This cover closes the top of an artificial foot round its metal ankle joint and keeps grit out, and it carries no load. Measured from the ankle's axis and the foot's flat top, which is an oval of 104 × 60 mm with 24 mm end radii, the joint's steel base is 48 × 44 mm with 7 mm corners and stands 3 mm high; above it sits a round collar 42 mm across. Fitters turn the joint's screws with a 4 mm hex key that starts 15 mm up and 20 mm out and slopes 15° downward as it leaves, so the cover must give way to it again and again without tools; 300 a year, in rain and sweat.

A firm foam sheet, 6 mm thick, is stamped to the foot's oval so that the two edges run flush. Foam can be pushed on and pulled off many times and needs no fastener.

The opening follows the steel base but is 0.3 mm smaller all round. That slight squeeze holds the plate in place and seals the gap. At 47.4 × 43.4 mm it still passes over the 42 mm collar.

The key is why the plate must lift. By the oval's front and rear ends, 52 mm out, its centre has dropped to 15 − 32 × tan 15° = 6.4 mm above the foot, so a key 4 mm across flats would foul a 6 mm plate. The fitter slides the plate up, turns the screws and presses it back.

CAD program (CadQuery, mm):

```python
"""Ankle plate."""

import cadquery as cq

OVAL_LENGTH = 104
OVAL_WIDTH = 60
OVAL_END = 24
PLATE_THICKNESS, FOAM_GRIP = 6, 0.3  # the opening is smaller than the joint's steel base by this grip all round
BASE_LENGTH = 48
BASE_WIDTH = 44
BASE_CORNER = 7


def base_outline(grip=0.0):
    base = (
        cq.Sketch()
        .rect(BASE_LENGTH - 2 * grip, BASE_WIDTH - 2 * grip)
        .vertices()
        .fillet(BASE_CORNER - grip)
        .reset()
    )
    return cq.Workplane("XY").placeSketch(base)


OVAL_FLANK = (OVAL_LENGTH**2 / 4 + OVAL_WIDTH**2 / 4 - OVAL_LENGTH * OVAL_END) / (OVAL_WIDTH - 2 * OVAL_END)
OVAL_NORMAL = cq.Vector(OVAL_LENGTH / 2 - OVAL_END, OVAL_FLANK - OVAL_WIDTH / 2).normalized()  # where an end meets a flank


def oval():
    """The foot's flat top: four arcs."""
    a, b = OVAL_LENGTH / 2, OVAL_WIDTH / 2
    meet = cq.Vector(a - OVAL_END, 0) + OVAL_NORMAL * OVAL_END
    return (
        cq.Workplane("XY")
        .moveTo(meet.x, -meet.y)
        .threePointArc((a, 0), (meet.x, meet.y))
        .threePointArc((0, b), (-meet.x, meet.y))
        .threePointArc((-a, 0), (-meet.x, -meet.y))
        .threePointArc((0, -b), (meet.x, -meet.y))
        .close()
    )


# It slips over the joint's round collar, and is lifted when the ankle's screws are turned
plate = oval().extrude(PLATE_THICKNESS).cut(base_outline(FOAM_GRIP).extrude(PLATE_THICKNESS))

result = plate
```
